A polypropylene sample vial, frozen to -196 °C and autoclaved with its closure loose, needs a screw cap that seals against 95 kPa without a separate gasket and turns in gloved fingers. Measured down from the vial's rim, which is 9.5 mm inside and 10.7 mm outside, the neck offers a smooth bore narrowing at 0.5 degrees a side; two rings of 10.9 mm diameter at 0.5 and 1.2 mm; a right-hand, single-start thread of 2 mm pitch with 15 degree flanks, root 10.75 and crest 11.7 mm, from 3.6 to 8.6 mm; and a collar at 11.6 mm that the cap must not touch. Moulded sealing diameters vary by ±0.05 mm. The storage box leaves 2.2 mm above the rim and takes caps up to 13.5 mm wide, closing torque reaches 300 N mm, and 10 million caps are wanted a year.

With no gasket, the cap itself has to spring. It is injection moulded in polypropylene, like the vial, so the fit survives cooling.

A hollow plug carries a seat 3 mm below the rim, 0.15 mm larger than the bore there; at worst tolerance 0.05 mm of press is left. Its root is relieved to 9.25 mm so that the rim can move inward, and a 10 degree lead guides it into the mouth. Outside the neck, a smooth bore tapered 2 degrees wedges over the rings, 0.08 mm tight at the upper one; at worst tolerance it is 0.02 mm loose there, and the plug seals alone.

The rim stops on the groove's root, with the cap's edge still 1.0 mm above the collar. The outside is 13.5 mm, which leaves 0.6 mm of wall between thread root and flute. The roof is 1.2 mm thick.

Forty shallow flutes give grip and hold the cap while the threaded core unscrews. A separate pin leaves the plug first, so the seat can flex inward and strip.

CAD program (build123d, mm):

```python
"""Cap, roof up, with its open edge at z = 0; the vial's rim stops at z = 10.6."""

from math import radians, tan
from build123d import *

DRAFT = 0.5
ROOT_R = 0.25  # inside corners
LEAD_H, LEAD_ANGLE = 0.5, 30  # lead-in in the cap's mouth
CAP_H, CAP_D, CAP_TOP_D, CAP_EDGE_R = 11.8, 13.5, 13.2, 0.3
CAP_ROOF, GROOVE_R, CAP_MOUTH_D = 1.2, 0.2, 12.0
FLUTES, FLUTE_R, FLUTE_DEPTH, FLUTE_START = 40, 0.45, 0.1, 0.6
CAP_DEPTH = CAP_H - CAP_ROOF
PITCH, TURNS = 2.0, 2.5
THREAD_D = 11.8
THREAD_START, THREAD_SPARE = 2.0, 0.3  # above the cap's edge; the cap's thread runs on past the neck's
THREAD_L = TURNS * PITCH
CAP_THREAD_END = THREAD_START + THREAD_L + THREAD_SPARE
MOUTH_D = 9.5
BAND_H = 2.6  # the plain band under the rim, and the cap's smooth bore round it
SEAL_DROP = 3.0  # under the rim
SEAL_R = MOUTH_D / 2 - SEAL_DROP * tan(radians(DRAFT))
PLUG_PRESS = 0.15  # on the diameter
PLUG_SEAT_ANGLE, PLUG_SEAT_L, PLUG_LEAD_ANGLE, PLUG_LEAD_L = 2, 0.2, 10, 0.5
PLUG_ROOT_D = 9.25  # relieved above the seat, so that the rim can spring inward
PLUG_BORE_D, PLUG_TIP_R = 8.1, 0.1
PLUG_L = SEAL_DROP + PLUG_SEAT_L + PLUG_LEAD_L
RING_D = 10.9
RING_DROPS = (0.5, 1.2)
RING_PRESS, CAP_BORE_ANGLE = 0.08, 2  # on the diameter, at the upper ring


def lean(length, angle=DRAFT):
    return length * tan(radians(angle))


def corners(sketch, *points):
    return [sketch.vertices().sort_by_distance(point)[0] for point in points]


groove_r = (RING_D - RING_PRESS) / 2 - lean(RING_DROPS[0], CAP_BORE_ANGLE)
seat = (SEAL_R + PLUG_PRESS / 2, CAP_DEPTH - SEAL_DROP)
lead = (seat[0] - lean(PLUG_SEAT_L, PLUG_SEAT_ANGLE), seat[1] - PLUG_SEAT_L)
tip = (lead[0] - lean(PLUG_LEAD_L, PLUG_LEAD_ANGLE), CAP_DEPTH - PLUG_L)
with BuildPart() as cap:
    # wall, roof, plug, groove, smooth bore, thread and mouth
    with BuildSketch(Plane.XZ) as section:
        Polygon((CAP_MOUTH_D / 2 + lean(LEAD_H, LEAD_ANGLE), 0), (CAP_D / 2, 0), (CAP_TOP_D / 2, CAP_H), (0, CAP_H), (0, CAP_DEPTH),
                (PLUG_BORE_D / 2 - lean(PLUG_L), CAP_DEPTH), (PLUG_BORE_D / 2, tip[1]), tip, lead, seat, (PLUG_ROOT_D / 2, CAP_DEPTH),
                (groove_r, CAP_DEPTH), (groove_r + lean(BAND_H, CAP_BORE_ANGLE), CAP_DEPTH - BAND_H),
                (THREAD_D / 2, CAP_THREAD_END), (THREAD_D / 2, THREAD_START), (CAP_MOUTH_D / 2, LEAD_H), align=None)
        fillet(corners(section, (CAP_TOP_D / 2, CAP_H)), CAP_EDGE_R)
        fillet(corners(section, (PLUG_BORE_D / 2, CAP_DEPTH), (THREAD_D / 2, CAP_THREAD_END)), ROOT_R)
        fillet(corners(section, (PLUG_ROOT_D / 2, CAP_DEPTH), (groove_r, CAP_DEPTH)), GROOVE_R)
        fillet(corners(section, tip), PLUG_TIP_R)
    revolve(axis=Axis.Z)
    # grip flutes: they follow the wall's taper and run out round above a plain band
    wall = Plane((CAP_D / 2 - FLUTE_DEPTH + FLUTE_R, 0, 0), x_dir=(0, 1, 0), z_dir=(CAP_TOP_D - CAP_D, 0, 2 * CAP_H))
    with BuildPart(mode=Mode.PRIVATE) as flute:
        with BuildSketch(Plane.XZ):
            with Locations((0, FLUTE_START + CAP_H / 2)):
                SlotOverall(CAP_H, 2 * FLUTE_R, rotation=90)
            split(bisect_by=Plane.YZ)
        revolve(axis=Axis.Z)
    with PolarLocations(0, FLUTES):
        add(wall * flute.part, mode=Mode.SUBTRACT)

result = cap.part
```
